- Job: stop radio noise from leaving a transceiver's metal housing round its two fibre receptacles. It must connect electrically to the housing all round.
- Datum: the housing's flat seam face, and the centre line between the receptacles.
- Receptacles: two metal barrels, 2.9 mm diameter, 6.25 mm apart, axes 3.6 mm below the seam face.
- Slot in the lower shell: 12.0 mm wide at the seam face, 5.9 mm deep, sides leaning in by 3°, floor corners of 0.3 mm radius, 1.3 mm long along the barrels.
- Flanges: one on each barrel, 4.0 mm in diameter and 1.0 mm thick, right behind the slot. They stand in a recess 10.9 mm wide, 5.9 mm deep and 1.0 mm long, which is open to the slot.
- The lid closes the slot with a flat face, moving straight down.
- Fitting: slipped onto the barrels first, then lowered into the slot with them.
- 0 to 70 °C, closed for years.
- Yearly need: 100,000.

The seal has to press on the slot, the lid and both barrels at once, and only the lid's closing force is available. A soft wall slightly larger than its slot does this. It is silicone filled with nickel-graphite, which conducts and keeps its spring at 70 °C.

The outline is the slot's own wedge, larger by 0.2 mm at every edge: 12.4 mm wide at the seam side and 6.3 mm high. Thanks to the 3° lean its sides touch only over the last 3.6 mm of the way in, and the lid presses it home. The bores are 2.7 mm, 0.2 mm under the barrels. At 1.2 mm thick it has 0.1 mm of play along the barrels, so its faces don't catch on the way in. That play alone is too little to swell into, as silicone changes its shape but hardly its volume: the gasket has 76.6 mm³, and the slot round the barrels 72.4 mm³. The remaining 4 mm³ or so bulges into the flange recess, which has 39 mm³ free.

It is transfer moulded. One face stays flat for the mould's parting, and the outer edge of the other is rounded by 0.3 mm.

CAD program (CadQuery, mm):

```python
"""Port gasket. A conductive wall round both receptacles; it slips in with their flanges, and swells against them as the shells close.

Drawn upside down: the seam face is at y = 1.4, and y grows towards the slot's floor. x = 0 is the centre line between the receptacles.
z runs along the barrels; the flat face, at z = 1.2, goes towards the flanges.
"""

import math

import cadquery as cq

PORT_PITCH = 6.25
AXIS_Z = 5
PORT_YS = (-PORT_PITCH / 2, PORT_PITCH / 2)  # transmit, receive
FLOOR_R = 0.3
SEAM_FRONT_Z = 1.4
SADDLE_ROOF_Z = 7.3
BARREL_D = 2.9
GASKET_T = 1.2
GASKET_SLOT_W = 12
GASKET_DRAFT = 3
GASKET_SQUEEZE = 0.2

# The wedge-shaped gasket is larger than its slot all round.
bottom = SEAM_FRONT_Z - GASKET_SQUEEZE
top = SADDLE_ROOF_Z + GASKET_SQUEEZE
bottom_x = GASKET_SLOT_W / 2 + GASKET_SQUEEZE
top_x = bottom_x - (top - bottom) * math.tan(math.radians(GASKET_DRAFT))

gasket = (
    cq.Workplane("XY")
    .polyline([(-bottom_x, bottom), (bottom_x, bottom), (top_x, top), (-top_x, top)])
    .close()
    .extrude(GASKET_T)
    .edges("|Z")
    .fillet(FLOOR_R + GASKET_SQUEEZE)
    .faces("<Z")
    .edges()
    .fillet(FLOOR_R)
    .faces(">Z")
    .workplane(origin=(0, 0, 0))
    .pushPoints([(y, AXIS_Z) for y in PORT_YS])
    .hole(BARREL_D - GASKET_SQUEEZE)
)

result = gasket
```
